Two angular-contact bearings, 40 × 68 × 15 mm, sit back to back at the front of a router spindle. I need the stationary spacer that keeps their outer rings apart.

- **Housing:** a ground steel bore of 68 mm, which the spacer slides into along with the bearings.
- **Outer rings:** they may be touched only outside 61 mm diameter, since seals lie further in.
- **Inner rings:** held apart by a rotating steel spacer, 16.000 mm long and 48 mm outside.

The bearings leave their maker matched for 140 N of preload. Our shaft is 2 to 8 microns oversize, which spreads the inner rings and adds preload. I estimate this as equal to 0.015 mm of spacer length, still to be tested, and want it taken back here. The bearings carry up to 540 N sideways at up to 24,000 rpm, greased for life. We need 1,500 a year.

The spacer sets the preload, so its length matters far more than its other sizes. In a back-to-back pair, a shorter outer spacer brings the outer rings closer and relieves the balls. It is therefore 15.985 mm long, 0.015 mm less than the inner one.

Measuring such a small difference between two separate parts is uncertain. Both spacers are ground together to one length, and then this one alone by the 0.015 mm. That also keeps the faces parallel, without which the rings would tilt.

The blank is turned from 42CrMo4 tube. Steel grows with heat like the inner spacer and the bearings, so the difference in length holds as long as both spacers are equally warm. The inner one sits on the hotter shaft, and each 10 °C between them adds about 0.002 mm to the difference.

The outside is 67.9 mm, which slides into the 68 mm housing with 0.1 mm of play. The bore is 61 mm: the ring bears only where the outer rings allow it, and clears the rotating spacer by 6.5 mm all round.

The part in FreeCAD (millimetres):

```python
"""Outer spacer."""

import FreeCAD as App
import Part
from FreeCAD import Vector

FRONT_D = 68
SPACER_L = 16
SPACER_OFFSET = 0.015  # the shorter outer spacer takes back the preload that the journal's fit adds
OUTER_LAND = 61
SLIDE_PLAY = 0.1


def rod(d, z0, z1):
    return Part.makeCylinder(d / 2, z1 - z0, Vector(0, 0, z0))


outer = FRONT_D - SLIDE_PLAY
inner = OUTER_LAND
length = SPACER_L - SPACER_OFFSET

ring = rod(outer, 0, length).cut(rod(inner, 0, length))

result = ring
Part.show(result)
```
